- Job: closes one side of a fingertip and makes it turn with its joint pulley.
- The pivot is the datum, x runs to the tip, and heights are from the finger's mid-plane.
- The core beneath is 14 mm wide with its face at height 4, and ends at x = 30 with 2 mm corner radii.
- Steel posts at x = 12.5 and 25, 4 mm across with a 2.2 mm bore, stand 1 mm out of the core. Tendons pull on them with up to 760 N in a static test, which the core and both side plates share.
- The pulley has a hexagon 9 mm across flats, at heights 4 to 5.5.
- The previous link's cheek, radius 7 round the pivot, lies over this part from height 5.7 as the joint closes by 90°.
- Six a year.

This can be a flat plate, since no further joint follows. It is 2 mm thick and follows the core's outline. Round the pivot and toward the grip it drops to 1.5 mm, which leaves 0.2 mm under the previous link's cheek through the whole swing.

A 9.3 mm hexagonal hole takes the pulley's key. Both posts enter blind seats 1.15 mm deep, so the plate helps the core to carry the tendons' pull. Only the post at x = 25 has a bolt hole, for an M2. The post at x = 12.5 is trapped between the two plates, and the previous link's cheeks keep the pivot end from spreading.

It is printed in solid PLA on its inner face, in 0.1 mm layers. The outer edges along both sides and round the tip have a 0.4 mm chamfer.

The model, in build123d:

```python
"""Tip side right. Heights run along -z here: the plate lies from z = -4 to z = -6. The grip is toward +y."""

from build123d import *

SLIP = 0.15                         # on each side of what goes into a printed socket
M2_CLEAR = 2.2
LEAD_IN = 0.4
TIP_LENGTH = 30
LINK_R = 7
TIP_R = 2
CORE_Z, SIDE_Z, CHEEK_Z = 4, 6, 8   # half widths of core, side plates and cheeks
SWEEP_R = 7.3
KNUCKLE_Z = 5.5                     # a side plate is thinner where a cheek lies over it
KEY_AF = 9                          # hexagons fix each pulley in its link
ANCHOR_LENGTH = 10
ANCHOR_HOLE = 4.15
TIP_SCREW, TIP_ANCHOR = (25, 0), (12.5, 0)
CUT = Mode.SUBTRACT
ON_FLOOR = (Align.CENTER, Align.CENTER, Align.MIN)


def boss(d, start, end, mode=Mode.ADD):
    """A cylinder from one point to another."""
    run = Vector(end) - Vector(start)
    with Locations(Plane(origin=start, z_dir=run)):
        Cylinder(d / 2, run.length, align=ON_FLOOR, mode=mode)


def bore(d, start, end):
    boss(d, start, end, CUT)


def sweep_room(x, plane=Plane.XY):
    """What the neighbouring link sweeps at the joint at x, between straight and fully closed."""
    with BuildSketch(plane) as room:
        with Locations((x, 0)):
            Circle(SWEEP_R)
            Rectangle(2 * SWEEP_R, 2 * SWEEP_R, align=(Align.CENTER, Align.MIN))
    return room.sketch


def post_holes(points, z=CORE_Z):
    for x, y in points:
        bore(ANCHOR_HOLE, (x, y, -z), (x, y, z))


def knuckle():
    """A side plate's round end: it passes under the cheek, and is keyed on the pulley."""
    extrude(sweep_room(0, Plane.XY.offset(KNUCKLE_Z)), SIDE_Z - KNUCKLE_Z, mode=CUT)
    with BuildSketch(Plane.XY.offset(CORE_Z)) as key:
        RegularPolygon(KEY_AF / 2 + SLIP, 6, major_radius=False)
    extrude(key.sketch, KNUCKLE_Z - CORE_Z, mode=CUT)


def side_plate(length):
    with BuildSketch(Plane.XY.offset(CORE_Z)) as plate:
        Circle(LINK_R)
        Rectangle(length, 2 * LINK_R, align=(Align.MIN, Align.CENTER))
    return plate.sketch


def bolt_holes(points):
    for x, y in points:
        bore(M2_CLEAR, (x, y, CORE_Z), (x, y, CHEEK_Z))


POST_SEAT_Z = ANCHOR_LENGTH / 2 + SLIP


def make_tip_side_left():
    with BuildPart() as side:
        extrude(side_plate(TIP_LENGTH), SIDE_Z - CORE_Z)
        fillet(side.edges().filter_by(Axis.Z).group_by(Axis.X)[-1], TIP_R)
        chamfer(side.edges().group_by(Axis.Z)[-1], LEAD_IN)
        knuckle()
        post_holes([TIP_ANCHOR, TIP_SCREW], POST_SEAT_Z)
        bolt_holes([TIP_SCREW])
    return side.part


piece = make_tip_side_left()
plane = Plane.XY

with BuildPart() as other:
    add(piece)
    mirror(about=plane, mode=Mode.REPLACE)

result = other.part
```
